The front panel of a decorated table box hangs on a long tubular hinge that everyone sees. Each end of the tube needs a finial that closes it and hides the pin inside.

- The tube is polished and silver-white, 2.2 mm outside with a 1.2 mm bore. Four twisted grooves, 0.15 mm deep, run out at its end face.
- Measured inward from the tube's end face, the hinge's friction pin begins at 2.0 mm. The finial must not push it.
- The finial should continue the tube's outline and taper to a slender end.
- The box is dusted with a cloth and handled, so the end may not prick or snag.
- It carries no load beyond a chance knock.
- It goes on last, when the case can no longer be heated for soldering.
- 24 a year, two to a box.

The finial has to match a silver-white tube, so I turn it from nickel silver bar and polish it. It is round throughout, and one lathe setup makes it.

The head starts at the tube's 2.2 mm, so no step shows at the joint except where the tube's four grooves end against it. It curves in over 3.3 mm to a blunt end: slender to the eye, but with no needle point to catch a cloth. A flat 0.6 mm across with a sharp edge could still snag, so the edge is rounded to a radius of 0.15 mm before the final polish, and a flat 0.4 mm across remains.

Behind the head is a spigot 1.15 mm in diameter and 1.5 mm long. At 2.0 mm it would use all the free depth in front of the pin and leave no clearance: a spigot slightly too long, or a pin set slightly too shallow, would push the pin or hold the head off the tube. The shorter spigot leaves 0.5 mm in front of the pin, and still enough length to hold against a chance knock. The 0.05 mm of clearance in the bore leaves room for cement, since solder is ruled out. The spigot's end is chamfered by 0.15 mm to find the bore.

CAD program (build123d, mm):

```python
"""Hinge tip."""

from build123d import *

SEAM = 0.05
KNUCKLE = 2.2
KNUCKLE_BORE = 1.2
HINGE_TIP = 3.3
TIP_SPIGOT = 1.5  # the friction pin begins at 2


def edge(points):
    """A line through two points, or an arc through three."""
    return Edge.make_line(*points) if len(points) == 2 else Edge.make_three_point_arc(*points)


def outline(runs):
    face = Face(Wire([edge(run) for run in runs]))
    return face if face.normal_at().Z > 0 else -face


def polygon(points):
    return outline(list(zip(points, [*points[1:], points[0]])))


def spun(*runs):
    revolve(Plane.XZ * outline(runs), Axis.Z)


def turned(start, *steps, edge_break=0.15):
    """A stepped round about Z from start; a step is (diameter, where it ends). Ends are chamfered, and a slight step becomes a lead-in."""
    points, z = [], start
    for diameter, end in steps:
        points += [(diameter / 2, z), (diameter / 2, end)]
        z = end
    for k in range(1, len(points) - 1, 2):
        rise = points[k + 1][0] - points[k][0]
        if abs(rise) < 0.13:
            low = k if rise > 0 else k + 1
            points[low] = (points[low][0], points[low][1] - rise)
    (r0, _), (r1, _) = points[0], points[-1]
    if edge_break:
        points = [(r0 - edge_break, start), (r0, start + edge_break), *points[1:-1], (r1, z - edge_break), (r1 - edge_break, z)]
    revolve(Plane.XZ * polygon([(0, start), *points, (0, z)]), Axis.Z)


with BuildPart() as tip:
    side = [(KNUCKLE / 2, 0), (0.9, 0.55 * HINGE_TIP), (0.3, HINGE_TIP)]
    spun(((0, 0), side[0]), side, (side[2], (0, HINGE_TIP)), ((0, HINGE_TIP), (0, 0)))
    turned(-TIP_SPIGOT, (KNUCKLE_BORE - SEAM, 0.5))
    fillet(tip.edges().sort_by(Axis.Z)[-1], 0.15)  # no sharp edge to snag a cloth

result = tip.part
```
